We need a cover for the underside of a robot's cast base. It keeps dust out and loose cable loops in; it carries nothing else. The base is bolted flat to a table, so nothing may stand below its foot.

Take the robot's first axis as datum, x to the rear. The recess is 5 mm deep. Its front is a half circle of radius 66.5 about the axis; its sides run straight back at y ±66.5 to x 168.5, with 12.5 mm corner radii. Six M4 threads wait in its floor at (−43.1, ±43.1), (60, ±58) and (150, ±58). Button-head screws are 2.2 mm high.

The cover comes off whenever the motor above it is changed. Dry factory air, 400 a year.

With no load to carry, the recess decides the thickness. A 1.5 mm sheet and a 2.2 mm screw head make 3.7 mm, which leaves 1.3 mm to the table.

Sheet steel DC01, laser cut and zinc plated, needs no tool and no bend. The outline follows the recess with a gap of 0.5 mm all round: radius 66 in front, 132 mm wide, ending at x 168 with 12 mm corners. The plate drops in by hand even when the casting's paint is thick.

Six 4.5 mm holes take the M4 screws with 0.25 mm of play on each side. The narrowest edge, beside the two front holes, is 66 − 61 − 2.25 = 2.75 mm, enough for a cover that is only held up.

The model, in CadQuery:

```python
"""Bottom plate."""

import math
import cadquery as cq

CLEAR = {3: 3.4, 4: 4.5, 5: 5.5, 6: 6.6, 8: 9, 10: 11}  # ISO 273 medium holes


def polar(r, angle, x=0):
    return (x + r * math.cos(math.radians(angle)), r * math.sin(math.radians(angle)))


def both(*points):
    return [(x, side * y) for x, y in points for side in (-1, 1)]


BOTTOM_T, BOTTOM_HALF, BOTTOM_REAR, BOTTOM_R = 1.5, 66, 168, 12
BOTTOM_TAPS = both(polar(61, 135), (60, 58), (150, 58))


def bottom_plan():
    """Round in front, square behind."""
    return (
        cq.Workplane("XY")
        .moveTo(0, BOTTOM_HALF)
        .threePointArc((-BOTTOM_HALF, 0), (0, -BOTTOM_HALF))
        .lineTo(BOTTOM_REAR - BOTTOM_R, -BOTTOM_HALF)
        .tangentArcPoint((BOTTOM_REAR, -BOTTOM_HALF + BOTTOM_R), relative=False)
        .lineTo(BOTTOM_REAR, BOTTOM_HALF - BOTTOM_R)
        .tangentArcPoint((BOTTOM_REAR - BOTTOM_R, BOTTOM_HALF), relative=False)
        .close()
    )


result = (
    bottom_plan()
    .extrude(BOTTOM_T)
    .faces(">Z")
    .workplane(origin=(0, 0, 0))
    .pushPoints(BOTTOM_TAPS)
    .hole(CLEAR[4])
)
```
